We need the lower of two rails that form the right side of a small tracked robot. One is wanted a year, for dry indoor use.

Lengths are from the middle axle, ahead positive; heights are from the rail's underside.
- M5 bolts, all at height 14 mm, hold upright plates at -393, -307, -265, -226, -188, 0, 298 and 402 mm. The motor plates lie on the outer face, the others on the inner.
- Two gearbox flanges, 52 mm across, pass through the side at height 34 mm. The rear one is fixed at -350 mm. The front one stands at 340 mm and slides 8 mm back and 28 mm ahead.
- Motor leads lie along the inside and are tied to the rail.

The upper rail begins 51 mm above the underside. A collision puts a sideways bending moment of 16.5 N m into this rail at a gearbox. The store sells 36-inch lengths, and we can't weld.

The plates need an upright face, and the leads need a ledge, so an angle does both jobs. I use 25 x 25 x 3 mm steel angle with its flat leg inward. At 914 mm it is a full store length and leaves 10 mm behind the last bolt.

Eight 5.5 mm holes stand 14 mm from the heel. The gearboxes would hit the upright leg, so it is notched to a 54 mm circle, 1 mm clear all round. The front notch is the same circle drawn out by 36 mm, for the slide.

Both notches stop 7 mm above the underside, so the flat leg stays whole. If that leg alone took the collision, 16.5 N m over 3 x 25² / 6 = 312 mm³ would give 53 MPa, well under the steel's 235 MPa.

Saw to length, drill and notch in a jig, deburr and paint.

The model, in CadQuery:

```python
"""Lower right rail."""

import cadquery as cq

RIGHT, LEFT = -1, 1
SIDES = (RIGHT, LEFT)
CLEAR = {4: 4.5, 5: 5.5, 6: 6.6, 10: 10.5}
clinch_shank = (8.7, 0.9)
rail_length, rail_leg, rail_wall = 914, 25, 3
rail_x = 54  # the rails' middle, ahead of the middle axle
frame_half = 157
frame_bottom, frame_height = 72, 76
frame_top = frame_bottom + frame_height
bolt_gauge = 14  # holes from the heel of the angle
bolt_row = frame_height / 2 - bolt_gauge
flange_y = frame_half - bolt_gauge
joining_x = -207
joining_pitch = 38
axle_plate_pitch = 60
rear_plate_bolts = (-393, -307, -265)  # the middle pair, close to the gearbox
front_plate_bolts = (298, 402)  # on both sides of the rails' long notch, which the plate bridges
tension_back = 8
tension_ahead = 28
front_x, rear_x = 340, -350
track_t = 9
end_wheel_d = 194
end_z = track_t + end_wheel_d / 2
gearbox_flange = (52, 12)
notch_d = gearbox_flange[0] + 2
front_deck_bolt_x, rear_deck_bolt_x, rear_deck_extra_x = 431, -312, -276
beam_x = 173
beam_bolt_pitch = 54


def corners(pitch_x, pitch_y, x=0, y=0):
    return [(x + i * pitch_x / 2, y + j * pitch_y / 2) for i in (-1, 1) for j in (-1, 1)]


joining_holes = corners(joining_pitch, 2 * bolt_row)
axle_plate_holes = [(-axle_plate_pitch / 2, bolt_row), (axle_plate_pitch / 2, bolt_row), (0, -bolt_row)]
front_plate_holes = [(x - front_x, z) for x in front_plate_bolts for z in (-bolt_row, bolt_row)]
rear_plate_holes = [(x - rear_x, z) for x in rear_plate_bolts for z in (-bolt_row, bolt_row)]
plate_bolts = {
    "joining": [(joining_x + x, z) for x, z in joining_holes],
    "axle": axle_plate_holes,
    "front": [(front_x + x, z) for x, z in front_plate_holes],
    "rear": [(rear_x + x, z) for x, z in rear_plate_holes],
}
beam_bolts = [(beam_x + i * beam_bolt_pitch / 2, s * flange_y) for s in SIDES for i in (-1, 1)]
deck_bolts = [(front_deck_bolt_x, s * flange_y) for s in SIDES] + [(rear_deck_bolt_x, s * flange_y) for s in SIDES] + [(rear_deck_extra_x, flange_y)]
tension_travel, tension_middle = tension_ahead + tension_back, (tension_ahead - tension_back) / 2


def rail_features(upper, side):
    """Along a rail from its middle: the holes of its upright leg, those of its flat leg, and the notches (with their height over the heel and their travel)."""
    way = side if upper else -side
    upright = [x for bolts in plate_bolts.values() for x, z in bolts if (z > 0) == upper]
    flat = [x for x, y in deck_bolts + beam_bolts if y * side > 0] if upper else []
    notch_z = frame_top - end_z if upper else end_z - frame_bottom
    along = lambda places: sorted(way * (x - rail_x) for x in places)
    return along(upright), along(flat), sorted((way * (x - rail_x), notch_z, travel) for x, travel in ((rear_x, 0), (front_x + tension_middle, tension_travel)))


upper = False
side = RIGHT

upright, flat, notches = rail_features(upper, side)
angle = (
    cq.Workplane("YZ")
    .polyline([(0, 0), (rail_leg, 0), (rail_leg, rail_wall), (rail_wall, rail_wall), (rail_wall, rail_leg), (0, rail_leg)])
    .close()
    .extrude(rail_length / 2, both=True)
)
angle = angle.cut(
    cq.Workplane("XZ")
    .pushPoints([(x, bolt_gauge) for x in upright])
    .circle(CLEAR[5] / 2)
    .extrude(-rail_wall)
)
for x, z, travel in notches:  # room for the gearboxes
    notch = cq.Workplane("XZ").center(x, z)
    if travel:
        notch = notch.slot2D(travel + notch_d, notch_d)
    else:
        notch = notch.circle(notch_d / 2)
    angle = angle.cut(notch.extrude(-rail_wall))
if flat:
    angle = angle.cut(
        cq.Workplane("XY")
        .pushPoints([(x, bolt_gauge) for x in flat])
        .circle(clinch_shank[0] / 2)
        .extrude(rail_wall)
    )

result = angle
```
